Design the lower half of a robot's left hand, 20 a year. Origin at the wrist's centre; x toward the fingers, y toward the little finger, z toward the back of the hand.

- Wrist adapter: lies on z = 22.5 up to x = 50. M3 threads at x = 34.5 and 44, y = ±8.5; 3 mm dowels at (33, 0) and (46, 0), 6 mm proud.
- Four finger servos, upright: axes at (112, ±49.5) and (115, ±16.5). Each is 12 mm wide, reaches 18 mm back and 6 mm forward, and stands on z = -17.2, with a 4 mm idler that reaches 2.2 mm lower and an M2 thread 14 mm behind its axis. The fingers' tails swing above z = -2.
- Thumb servo: axis along x through y = -42, z = -41; body from x = 71.5 to 86, reaching up to z = -23; M2 thread along x at z = -27.
- Circuit board: 22 x 76 mm at x = 61.5, z = -16; screws 68 mm apart.
- Cable, 3.4 mm, in a grommet: enters at y = -21, z = 27, and is held at x = 45 by a 2.5 mm cable tie.
- A cover closes the top from z = -0.3. Four 2.2 mm tapping screws hold it from below, at (38, ±27) and (104, ±62.5).

Load: 1 kg at x = 124, and 4.8 N m of yaw. Keep it light; leads must come out with their plugs on.

Pockets, ribs and cable ways open in several directions, and only 20 are made a year. Sintered PA12 gives all of that in one piece without a mould; only the dowel holes are reamed.

The palm is a tray with 2 mm walls, 134 mm at its widest. The load enters at the wrist, so the heel there is solid, 28 mm wide from the floor to the adapter, and a 4 mm rib ties it to both sides. Yaw goes through the two dowels, 13 mm apart: 4.8 / 0.013 = 370 N each. On 3 x 6 mm of nylon that is 20 MPa. The screw holes are counterbored from below for flanged metal sleeves, so that the clamping force doesn't rest on nylon that creeps.

Each finger servo drops into a pocket with 0.2 mm of room and is screwed from below. A 6 mm rib crosses behind the pockets. A pedestal under the floor holds the thumb's servo.

The grommet's slot and the finger leads' slots are open at the top, and two larger holes pass the thumb's plugs.

The model, in CadQuery:

```python
"""Left palm."""

import math
import cadquery as cq

LEFT = 1
PLAY = 0.3  # round printed pieces
DOWEL_SLIP = 3.02
DOWEL_IN = 6
LEAD = 0.5  # lead-in chamfer
CLEAR = {2: 2.4, 2.5: 2.9, 3: 3.4, 4: 4.5, 5: 5.5}
HEAD_BORE = {2: 4.4, 3: 6, 4: 8}
SINK = 2.24  # ISO 10642: head diameter in thread diameters
TAPPING_PILOT = {2.2: 1.7, 2.9: 2.3}
THIN = 2  # wall
WRIST_DRIVE_L = 45
ADAPTER_R, ADAPTER_END = 17, 50
ADAPTER_SCREWS, ADAPTER_DOWELS = [(x, y) for x in (34.5, 44) for y in (-8.5, 8.5)], [(33, 0), (46, 0)]
HEEL_SLEEVE, HEEL_SLEEVE_FLANGE = (3.2, 5, 8), (7, 1)  # the hand's screws clamp on these, not on the nylon
HAND_ROWS = [
    (29, -39, 39, -21, 39, (3.6, 4), 0),
    (50, -51, 51, -24, 45, (3.2, 4), 0),
    (75, -63, 63, -24, 45, (2.9, 5), 0),
    (98, -67, 67, -24, 40, (3, 5), 0),
    (118, -67, 67, -24, 30, (3.8, 5), 0),
    (138, -66, 66, -24, 19.5, (5, 5), 0),
]
PALM_FRONT, COVER_MOUTH = 124, (120, 17.2)
FINGER_PIVOTS = [(112, -49.5), (115, -16.5), (115, 16.5), (112, 49.5)]  # index to little finger of the left hand
COVER_POSTS = [(38, -27), (38, 27), (104, -62.5), (104, 62.5)]  # clear of the thumb, for the driver
HAND_BOARD_AT = (61.5, 0, -16)
HAND_BOARD_HOLES = 68
HEEL_W, HEEL_RIB, TAIL_RIB = 28, 4, (74, 6)
THUMB_AT, THUMB_WAY = (78, 42, -41), (61.5, 46)
FINGER_W = 23
FINGER_H = 19
FORK_IN = 8.7
CARRIER_FLOOR = (-2, 1.5)
SERVO_L = 18
SERVO_R = 6
SERVO_LOW = -6.5
SERVO_HIGH = 8
SERVO_SCREW_X = -14


def top(z):
    """A face at that height which looks up."""
    return cq.Workplane("XY", origin=(0, 0, z))


def under(z):
    """A face at that height which looks down; its y runs the other way."""
    return cq.Workplane(cq.Plane((0, 0, z), (1, 0, 0), (0, 0, -1)))


def block(x, y, z, at="XY"):
    """A box between two values on each axis."""
    middle = (sum(x) / 2, sum(y) / 2, sum(z) / 2)
    return cq.Workplane(at).pushPoints([middle]).box(abs(x[1] - x[0]), abs(y[1] - y[0]), abs(z[1] - z[0]))


def posts(face, spots, d, height):
    return face.pushPoints(spots).circle(d / 2).extrude(height)


def cross_section(x, y0, y1, z0, z1, n, mid):
    """The outline across X at x: y0 to y1 wide at height mid, z0 to z1 high. n, (above, below): 2 an ellipse, 3 full, 6 nearly square."""
    y, half, edges = (y0 + y1) / 2, (y1 - y0) / 2, []
    for high, power in zip((z1 - mid, z0 - mid), n):
        turns = [k * math.pi / 400 for k in range(401)]
        rise = [abs(math.sin(t)) ** (2 / power) if 0 < k < 400 else 0 for k, t in enumerate(turns)]
        fine = [
            cq.Vector(x, y + half * math.copysign(abs(math.cos(t)) ** (2 / power), math.cos(t)), mid + high * r)
            for t, r in zip(turns, rise)
        ]
        run = [0.0]
        for a, b in zip(fine, fine[1:]):
            run.append(run[-1] + (b - a).Length)
        points = [fine[0]]
        for k in range(1, 12):
            s = run[-1] * k / 12
            i = max(j for j, length in enumerate(run) if length <= s)
            points.append(fine[i] + (fine[i + 1] - fine[i]) * ((s - run[i]) / (run[i + 1] - run[i])))
        points.append(fine[-1])
        ways = [cq.Vector(0, 0, way * high).normalized() * (run[-1] / 12) for way in (1, -1)]
        edges.append(cq.Edge.makeSpline(points, tangents=ways, parameters=[float(k) for k in range(13)], scale=False))
    return cq.Wire.assembleEdges(edges)


def rounded(row, depth):
    """Rows that close the start over depth: flat, with an edge of that radius."""
    x, y0, y1, z0, z1, n, mid = row
    out = []
    for f in (0.12, 0.2, 0.3, 0.4, 0.5, 0.6, 0.7, 0.8, 0.87, 0.93, 0.97, 0.99, 1):
        edge = depth * (1 - f)
        out.append((x + depth * (1 - math.sqrt(1 - f * f)), y0 + edge, y1 - edge, z0 + edge, z1 - edge, n, mid))
    return out


def even(rows):
    """Rows at even steps, on curves that pass through the given ones and never overshoot them: a loft through uneven sections bulges."""
    flat = [(*r[:5], *r[5], r[6]) for r in rows]
    steps = [math.hypot(b[0] - a[0], max(abs(v - u) for u, v in zip(a[1:5], b[1:5]))) for a, b in zip(flat, flat[1:])]
    rates = [[(v - u) / h for u, v in zip(a, b)] for a, b, h in zip(flat, flat[1:], steps)]
    slopes = [
        rates[0],
        *([2 * p * q / (p + q) if p * q > 0 else 0 for p, q in zip(a, b)] for a, b in zip(rates, rates[1:])),
        rates[-1],
    ]
    out, count = [], min(max(round(sum(steps) / 15), 20), 40)
    for i in range(count):
        s, k = i * sum(steps) / (count - 1), 0
        while k < len(steps) - 1 and s > steps[k]:
            s, k = s - steps[k], k + 1
        t, h = s / steps[k], steps[k]
        r = [
            (1 + 2 * t) * (1 - t) ** 2 * a + t * (1 - t) ** 2 * h * p + t * t * (3 - 2 * t) * b + t * t * (t - 1) * h * q
            for a, b, p, q in zip(flat[k], flat[k + 1], slopes[k], slopes[k + 1])
        ]
        out.append((*r[:5], (r[5], r[6]), r[7]))
    return out


def laid(rows, wall):
    def slope(k, i):
        a, b = rows[max(k - 1, 0)], rows[min(k + 1, len(rows) - 1)]
        return (b[i] - a[i]) / (b[0] - a[0])

    inner = [
        (r[0], *(r[i] + wall * math.hypot(1, slope(k, i)) * (1 if i % 2 else -1) for i in range(1, 5)), *r[5:])
        for k, r in enumerate(rows)
    ]
    first, last = inner[0], inner[-1]
    start = rounded((first[0] + wall, *first[1:]), max(3 - wall, 1))
    return even(start + inner[1:-1] + [(last[0] + (1 if wall else 0), *last[1:])])


HALF = FINGER_W / 2
SPREAD_Z = CARRIER_FLOOR[0] - FORK_IN  # height of the finger servos' origins
ADAPTER_Z = WRIST_DRIVE_L / 2
DECK = CARRIER_FLOOR[0] - PLAY  # the fingers' tails swing 0.3 above this level
BOARD_POSTS = [(HAND_BOARD_AT[0], s * HAND_BOARD_HOLES / 2) for s in (-1, 1)]
HAND_CABLE, HAND_CABLE_D = (-21, 27), 3.4  # y and z of its way through the palm's back wall
GROMMET_D = 6
TIE_X = 45
TIE_W = 2.5


def thumb_servo(s):
    """It hangs nose down under the palm, with its axis along x."""
    return cq.Plane((THUMB_AT[0], -s * THUMB_AT[1], THUMB_AT[2]), (0, 0, -1), (s, 0, 0))


def hand_body(wall):
    """A smooth solid along X through HAND_ROWS. With wall: the room inside, which runs past the open end."""
    return cq.Workplane(obj=cq.Solid.makeLoft([cross_section(*r) for r in laid(HAND_ROWS, wall)]))


def back_wall(s):
    """The part of the hand's back wall that belongs to the palm: under the adapter, and an ear beside it for the cable. So the cover lifts off alone."""
    x, (y, z) = (HAND_ROWS[0][0], HAND_ROWS[0][0] + THIN), HAND_CABLE
    half = GROMMET_D / 2 + THIN
    wall = block(x, (s * (y + half), s * ADAPTER_R), (-2, ADAPTER_Z))
    return wall.union(block(x, (s * (y - half), s * (y + half)), (-2, z + GROMMET_D / 2)))


def grommet_place(s):
    return cq.Plane((HAND_ROWS[0][0], s * HAND_CABLE[0], HAND_CABLE[1]), (0, 0, 1), (1, 0, 0))


def tie_place(s):
    """On the cable's axis, z; the bar that it is tied to lies under it, toward x."""
    return cq.Plane((TIE_X, s * HAND_CABLE[0], HAND_CABLE[1]), (0, 0, -1), (-s, 0, 0))


s = LEFT

low, below, seat, heel = HAND_ROWS[2][3], HAND_ROWS[2][3] - 2, SPREAD_Z + SERVO_LOW, ADAPTER_END - 0.5
at = thumb_servo(s)
x, y, z = at.origin.toTuple()

room = (
    hand_body(THIN)
    .cut(block((PALM_FRONT - THIN, 200), (-80, 80), (-40, 60)))
    # the heel is solid from floor to back wall, and a rib ties it to both sides
    .cut(block((0, heel), (-HEEL_W / 2, HEEL_W / 2), (-40, 0)))
    .cut(block((heel - HEEL_RIB, heel), (-80, 80), (-40, 0)))
    .cut(block((TAIL_RIB[0], sum(TAIL_RIB)), (-80, 80), (-40, DECK)))
)
for px, py in FINGER_PIVOTS:
    room = room.cut(
        block((px - SERVO_L - THIN, PALM_FRONT), (py - SERVO_R - THIN, py + SERVO_R + THIN), (-40, DECK))
    )
room = room.cut(posts(top(-40), COVER_POSTS, 8, 40)).cut(posts(top(-40), BOARD_POSTS, 6, 40 + HAND_BOARD_AT[2]))

part = (
    hand_body(0)
    .cut(room)
    .cut(block((0, 200), (-80, 80), (-PLAY, 60)))
    .cut(block((PALM_FRONT, 200), (-80, 80), (-40, 0)))
    .cut(block((COVER_MOUTH[0], 200), (-80, 80), (DECK, 0)))
    .union(block((HAND_ROWS[0][0], heel), (-HEEL_W / 2, HEEL_W / 2), (-2, ADAPTER_Z)))  # carries the adapter
    .union(back_wall(s))
    .copyWorkplane(under(below))
    .pushPoints(ADAPTER_SCREWS)
    .cboreHole(
        HEEL_SLEEVE[1] + 0.2,
        HEEL_SLEEVE_FLANGE[0] + 0.4,
        ADAPTER_Z - HEEL_SLEEVE[2] + HEEL_SLEEVE_FLANGE[1] - below,
        60,
    )
)

# Blind holes for dowels; they end in the drill's point.
drill_point = cq.Solid.makeCone(DOWEL_SLIP / 2, 0, 0.3 * DOWEL_SLIP, cq.Vector(0, 0, 0), cq.Vector(0, 0, -1))
part = (
    part.copyWorkplane(top(ADAPTER_Z))
    .pushPoints(ADAPTER_DOWELS)
    .hole(DOWEL_SLIP, DOWEL_IN + 1)
    .copyWorkplane(top(ADAPTER_Z - DOWEL_IN - 1))
    .pushPoints(ADAPTER_DOWELS)
    .cutEach(lambda loc: drill_point.moved(loc), True)
)

part = part.cut(posts(cq.Workplane(grommet_place(s)), [(0, 0)], GROMMET_D, THIN)).cut(
    block((0, GROMMET_D), (LEAD - GROMMET_D / 2, GROMMET_D / 2 - LEAD), (0, THIN), grommet_place(s))
)

gap, bar = TIE_W / 2 + PLAY, HAND_CABLE[1] - HAND_CABLE_D
# the tie's bar and its two cheeks
part = part.union(
    posts(
        cq.Workplane(tie_place(s)).workplane(offset=-gap - THIN),
        [(HAND_CABLE_D, 0)],
        HAND_CABLE_D,
        2 * (gap + THIN),
    )
)
for k in (-1, 1):
    cheek, edge = (TIE_X + k * gap, TIE_X + k * (gap + THIN)), s * (HAND_CABLE[0] - HAND_CABLE_D / 2 - PLAY)
    part = part.union(block(cheek, (-s * HEEL_W / 2, edge), (bar - 8, ADAPTER_Z - PLAY))).union(
        block(cheek, (edge + s * (HAND_CABLE_D + 2 * PLAY), edge), (bar - 8, bar + 1))
    )

for px, py in FINGER_PIVOTS:
    part = part.cut(
        block(
            (px - SERVO_L - 0.2, px + SERVO_R + 0.2),
            (py - SERVO_R - 0.2, py + SERVO_R + 0.2),
            (seat, 0),
        )
    )
part = (
    part.copyWorkplane(top(seat))
    .pushPoints(FINGER_PIVOTS)
    .hole(5, 2.6)
    .copyWorkplane(under(below))
    .pushPoints([(px + SERVO_SCREW_X, -py) for px, py in FINGER_PIVOTS])
    .cboreHole(CLEAR[2], HEAD_BORE[2], seat - 3 - below, 12)
)

for py in (-33, 0, 33):  # ways for the fingers' leads
    part = part.cut(block((TAIL_RIB[0] - 1, sum(TAIL_RIB) + 1), (py - 9, py + 9), (-17, -7)))
for px, py in FINGER_PIVOTS:
    way = py - math.copysign(SERVO_R + THIN + 2.2, py)
    part = (
        part.copyWorkplane(cq.Workplane("YZ", origin=(PALM_FRONT, way, -12)))
        .pushPoints([(0, 0)])
        .hole(4, THIN)
        # the lead is laid in from above, with its plug on
        .cut(block((PALM_FRONT - THIN, PALM_FRONT), (way - 1, way + 1), (-12, 0)))
        .cut(block((px - SERVO_L - THIN - 1, px - SERVO_L), (py - 2.5, py + 2.5), (-13, 0)))
    )

part = (
    part.copyWorkplane(under(below))
    .pushPoints(COVER_POSTS)
    .cboreHole(CLEAR[2] + 0.2, 5, -3 - below, 30)
    .copyWorkplane(top(HAND_BOARD_AT[2]))
    .pushPoints(BOARD_POSTS)
    .hole(TAPPING_PILOT[2.2], 5.8)
)

thumb_screw_face = cq.Plane(at.toWorldCoords((0, 0, -HALF)), at.xDir, at.zDir * -1)
part = (
    part.union(block((z - low - 1.5, -FINGER_H / 2 - 0.6), (-9, 9), (-HALF, HALF), at))  # pedestal of the thumb
    .cut(block((-SERVO_L - 0.2, 0), (-SERVO_R - 0.2, SERVO_R + 0.2), (SERVO_LOW, SERVO_HIGH + 0.2), at))
    .copyWorkplane(cq.Workplane(thumb_screw_face))
    .pushPoints([(SERVO_SCREW_X, 0)])
    .cskHole(CLEAR[2], SINK * 2, 90, HALF + SERVO_LOW)
    # the thumb's plugs pass these two ways
    .cut(block((x - 5, x + 0.5), (y + s * 0.2, y + s * 5.7), (low - 1, -12)))
    .copyWorkplane(top(-10))
    .pushPoints([(THUMB_WAY[0], -s * THUMB_WAY[1])])
    .hole(7, 20)
)

result = part
```
